A toy robot's elbow should look like a black ribbed servo, but it is a plain hinge set by hand. The block you design is fast in the forearm and turns 90° in a silver fork.

Use the elbow axis as z, with z = 0 midway between the fork's cheeks, whose inner faces are at ±15.3 mm. The fork's root is 16.4 mm from the axis. The fork brings an 8 mm post along the axis and a bearing ring 24.1 mm across at each end: from z = 9.5 outward in front, from -8.2 behind. Ribs inside the rear ring, reaching 11.45 mm from the axis, wait for a stop on your part; the ring has a 114° gap for it, from 12° short of the fork's shank to 102° past it, counted anticlockwise from in front, as the forearm bends from straight. A click spring, 5 mm thick, sits at z = 4 to 9. Its four noses, 0.7 mm in radius, reach 12.2 mm out and should click every 11.25°.

Each forearm shell holds the block by a rib 16.8 mm wide and 1.4 mm thick, 18.3 to 19.7 mm from the axis, beyond z = ±9. The shells' mouth takes the tail: its flanks close in at 12° a side, each 16.1 mm from the axis, and it ends 21.6 mm out and at z = ±15.1. A forced forearm brings 3 N m onto the stop. Yearly need: 200,000.

Black ABS, injection moulded, suits a visible piece with modest stress. The body is 32 mm across and 30 mm long, leaving 0.3 mm to each cheek. Six ribs run round the nose and straight along a tail that tapers 12° a side and ends 21.5 mm from the axis.

Inside, a web at z = 2.1 to 3.8 has an 8.4 mm hole for the post. In front of it are 32 notches, one every 11.25°, between radii of 11.4 and 12 mm, then a 24.6 mm bore for the fork's ring.

Behind the web, opposite the tail, a key stands inward to 8.4 mm from the axis. It is 24° wide at z = -8.2, where the fork's ribs begin, and with the 114° gap it leaves 90° of travel. At 3 N m its flank sees 3,000 / 9.9 = 303 N on about 3 by 6.8 mm, or 15 MPa.

The tail is cored from both ends, and these pockets take the shells' ribs. The mould opens across the axis to release the outer ribs, so two slides along the axis form the bores and pockets. Without draft, the key's flanks would drag on the rear slide over their 17.1 mm, so they have 0.6° a side and narrow toward the rear. Were the 24° kept at the web instead, the key would be 0.1 mm a side narrower at the ribs, and the forearm would turn over 1° too far. Ribs with the same draft, rooted in the rear cheek, lie parallel to the flanks.

The model, in CadQuery:

```python
"""Elbow block. The ribbed block of the elbow. Its tail, along +x, is fast in the forearm, and it turns between the fork's cheeks."""

import math
import cadquery as cq

RIB_DRAFT = 0.6
GAP = 0.1
PLAY = 0.2
CLICKS = 32
CLICK = 360 / CLICKS
CLICK_CREST = 11.4
CLICK_ROOT = 12
CLICK_T = 5
KEY_D = 8
DRUM_D, DRUM_ROOT_D, DRUM_W, DRUM_RIBS, DRUM_BORE, DRUM_WEB, DRUM_KEY_HALF = 32, 28.4, 30, 6, 24.6, (2.1, 3.8), 12
DRUM_KEY_R = 8.4
FORK_RIB_Z = -8.2  # the fork's ribs begin here, and here the key has its nominal width
BLOCK_TAIL, BLOCK_TAPER, BLOCK_WALL = 21.5, 12, 1.6  # the elbow's ribs run on straight into the forearm, and close in at this angle
BLOCK_KEY = (17, 1.4, 9)


def polar(r, degrees):
    return r * math.cos(math.radians(degrees)), r * math.sin(math.radians(degrees))


def moved_out(points, grow):
    """The corners of a closed counterclockwise outline whose sides are moved outward by grow."""
    spots = [cq.Vector(x, y) for x, y in points]
    corners = []
    for k, b in enumerate(spots):
        u, v = (b - spots[k - 1]).normalized(), (spots[(k + 1) % len(spots)] - b).normalized()
        reach = grow / (1 + u.dot(v))
        corners.append((b.x + (u.y + v.y) * reach, b.y - (u.x + v.x) * reach))
    return corners


def prism(points, z0, z1, draft, grow=0.0):
    """An outline extruded from z0 to z1. It narrows on the way by the draft, or widens if that is negative."""
    lean = abs(z1 - z0) * math.tan(math.radians(draft))
    wires = [
        cq.Wire.makePolygon([cq.Vector(x, y, z) for x, y in moved_out(points, out)], close=True)
        for z, out in ((z0, grow), (z1, grow - lean))
    ]
    return cq.Workplane(obj=cq.Solid.makeLoft(wires, True))


def rod(d, z0, z1, draft=0.0):
    """A round of diameter d at z0, which narrows toward z1 by the draft."""
    lean = abs(z1 - z0) * math.tan(math.radians(draft))
    return cq.Workplane("XZ").polyline([(0, z0), (d / 2, z0), (d / 2 - lean, z1), (0, z1)]).close().revolve()


def ring(r0, r1, z0, z1, draft=0.0):
    """A ring whose radial thickness lessens toward z1 by the draft."""
    lean = abs(z1 - z0) * math.tan(math.radians(draft))
    return cq.Workplane("XZ").polyline([(r0, z0), (r1, z0), (r1 - lean, z1), (r0 + lean, z1)]).close().revolve()


def ribbed(r, root, width, ribs):
    """The outer corners (radius, z) of a ribbed drum."""
    pitch, corners = (width - 3) / (ribs - 1), []  # the ribs' round edges are chamfers
    for k in range(ribs - 1):
        z = -width / 2 + 1.5 + (k + 0.5) * pitch
        corners += [(r, z - 1.6), (r - 0.4, z - 1.2), (root, z - 0.8), (root, z + 0.8), (r - 0.4, z + 1.2), (r, z + 1.6)]
    return [(r, -width / 2 + 0.4), *corners, (r, width / 2 - 0.4)]


def click_ring(z0, z1):
    """The room inside a toothed ring, with a notch on +x."""
    corners = [polar(r, (k + part) * CLICK) for k in range(CLICKS) for r, part in ((CLICK_ROOT, -0.04), (CLICK_ROOT, 0.04), (CLICK_CREST, 0.47), (CLICK_CREST, 0.53))]
    return prism(corners, z0, z1, -RIB_DRAFT)


def drum_lower_bore():
    """The room under the web, less the key that ends the travel."""
    half = DRUM_W / 2
    flanks = [(0, 0), *[polar(DRUM_D, 180 + way * DRUM_KEY_HALF) for way in (-1, 1)]]
    wedge = prism(flanks, DRUM_WEB[0], -half, RIB_DRAFT, (DRUM_WEB[0] - FORK_RIB_Z) * math.tan(math.radians(RIB_DRAFT)))  # gives the key's flanks their draft
    stop = ring(DRUM_KEY_R, DRUM_BORE / 2 + 1, DRUM_WEB[0], -half, RIB_DRAFT).intersect(wedge)
    return rod(DRUM_BORE - 0.2, DRUM_WEB[0], -half, -RIB_DRAFT).cut(stop)


def block_plan(r, z):
    """Round about the elbow, and tapering along +x to the tail's end."""
    x, y = polar(r, 90 - BLOCK_TAPER)
    tail = r / polar(1, BLOCK_TAPER)[0] - BLOCK_TAIL * math.tan(math.radians(BLOCK_TAPER))
    return (
        cq.Workplane("XY", origin=(0, 0, z))
        .moveTo(x, y)
        .threePointArc((-r, 0), (x, -y))
        .lineTo(BLOCK_TAIL, -tail)
        .lineTo(BLOCK_TAIL, tail)
        .close()
        .val()
    )


def block_pocket(end, web):
    """It cores the tail out from one end, and takes the shells' ribs."""
    near, far = DRUM_BORE / 2, BLOCK_TAIL - BLOCK_WALL
    wide = BLOCK_KEY[0] / 2 + GAP
    plan = [(near, -wide - (far - near) * math.tan(math.radians(BLOCK_TAPER))), (far, -wide)]
    plan += [(x, -y) for x, y in plan[::-1]]
    return prism(plan, end, web, RIB_DRAFT).cut(rod(DRUM_ROOT_D, end, web, -RIB_DRAFT))


half, top = DRUM_W / 2, DRUM_WEB[1] + CLICK_T + 0.5
edge = ribbed(DRUM_D / 2, DRUM_ROOT_D / 2, DRUM_W, DRUM_RIBS)
plans = [block_plan(r, z) for r, z in [(DRUM_D / 2 - 0.4, -half), *edge, (DRUM_D / 2 - 0.4, half)]]

result = (
    cq.Workplane(obj=cq.Solid.makeLoft(plans, True))
    # The toothed ring above the web, and the key that ends the travel under it.
    .cut(click_ring(DRUM_WEB[1], top))
    .cut(rod(DRUM_BORE, top, half, -RIB_DRAFT))
    .cut(drum_lower_bore())
    .cut(rod(KEY_D + 2 * PLAY, 0, DRUM_WEB[1]))
    .cut(block_pocket(-half, DRUM_WEB[0]))
    .cut(block_pocket(half, DRUM_WEB[1]))
)
```
